One phase of a servo motor has four coils in parallel. This conductor takes the phase current from a single lead and spreads it over them: 32.8 A continuous, 84 A at peak, in surroundings of about 120 °C.

It lies in a circular groove of a plastic carrier, round the motor's axis. Take the groove's floor as zero height. The groove leaves it a radial room from 58.93 to 60.55 mm, and its walls are 6.5 high. At 285° a rib 1.5 mm thick and 4 high crosses the groove.

The coil ends are 1.25 mm wires that rise along the inner side, centred on a radius of 58.4, at 5°, 95°, 185° and 275°. The lead, 4 mm², arrives at 75°. All five are resistance welded with tongs, which must reach both faces above the walls. Other phases lie in the next grooves, so the conductor must not tower over the walls elsewhere. 10,000 a year.

Copper strip on edge fills the narrow groove best. The blank is stamped flat with its tabs and rolled into an open hoop, which loses far less copper than a ring cut from flat sheet.

The strip is 1.5 x 5 mm. From the lead, three coils lie one way round and one the other, so the fullest stretch carries 24.6 A: 3.3 A/mm² continuous, and 8.4 at peak. At 5 mm high, the hoop stays 1.5 mm below the groove's walls.

Tabs rise to 13.5 mm, which leaves 7 mm clear above the walls for the tongs. The four for coil ends are 4 mm wide, and the one for the thicker lead 6 mm. The inner face, at a radius of 59.03, just touches the risen wires. The hoop spans 357°; its gap of about 3 mm sits over the carrier's rib, which clocks every tab to its wire.

The part in build123d (millimetres):

```python
"""U ring. z = 0 is the groove's floor. The hoop starts on the x axis, which points to 286.5 degrees once the ring lies in its groove."""

from math import degrees
from build123d import *

TEETH = 12
COIL_WIRE = 1.25
BUS_T = 1.5
BUS_H = 5
BUS_PITCH = 4.4
BUS_SWEEP = 357
TAB_H, TAB_R, TAIL_TAB, LEAD_TAB = 13.5, 0.8, 4, 6  # the tabs stand 7 above the carrier's walls, free on both faces for the welding tongs
TAIL_TURN = 5
TAIL_RADII = {name: 54 + k * BUS_PITCH for k, name in enumerate(("Star", "U", "V", "W"))}  # each ring stands just outside its coils' tails
LEAD_TURNS = {"U": 75, "V": 105, "W": 135}


def outline(*corners, on=Plane.XY):
    """A closed sketch through corners (u, v); a third number rounds that corner."""
    with BuildSketch(on) as sketch:
        with BuildLine():
            Polyline(*[c[:2] for c in corners], close=True)
        make_face()
        for u, v, radius in (c for c in corners if len(c) > 2):
            fillet(sketch.vertices().sort_by_distance((u, v, 0))[0], radius)
    return sketch.sketch


def section(*corners):
    """Half of a round piece's section, through (radius, z)."""
    return outline(*corners, on=Plane.XZ)


SECTOR = 360 / TEETH
TAILS = [(name, 90 + k * SECTOR + side * TAIL_TURN) for k in range(TEETH) for name, side in (("Star", -1), ("UVW"[-k % 3], 1))]
BUS_RADII = {name: r + COIL_WIRE / 2 for name, r in TAIL_RADII.items()}  # the rings' inner faces
BUS_GAP = 270 + SECTOR / 2
BUS_TURN = BUS_GAP + (360 - BUS_SWEEP) / 2


def bus_tabs(name):
    """A ring's tabs, as (angle from its start, width): one for each tail, and one for the lead."""
    tabs = [(angle, TAIL_TAB) for ring_name, angle in TAILS if ring_name == name] + ([(LEAD_TURNS[name], LEAD_TAB)] if name in LEAD_TURNS else [])
    return sorted(((angle - BUS_TURN) % 360, width) for angle, width in tabs)


name = "U"

r = BUS_RADII[name]
with BuildPart() as ring:
    revolve(section((r, 0), (r + BUS_T, 0), (r + BUS_T, BUS_H), (r, BUS_H)), Axis.Z, BUS_SWEEP)
    for angle, width in bus_tabs(name):
        arc = degrees(width / (r + BUS_T / 2))
        revolve(Rotation(0, 0, angle - arc / 2) * section((r, BUS_H), (r + BUS_T, BUS_H), (r + BUS_T, TAB_H), (r, TAB_H)), Axis.Z, arc)
    fillet(ring.edges().group_by(Axis.Z)[-1].filter_by(GeomType.LINE), TAB_R)

result = ring.part
```
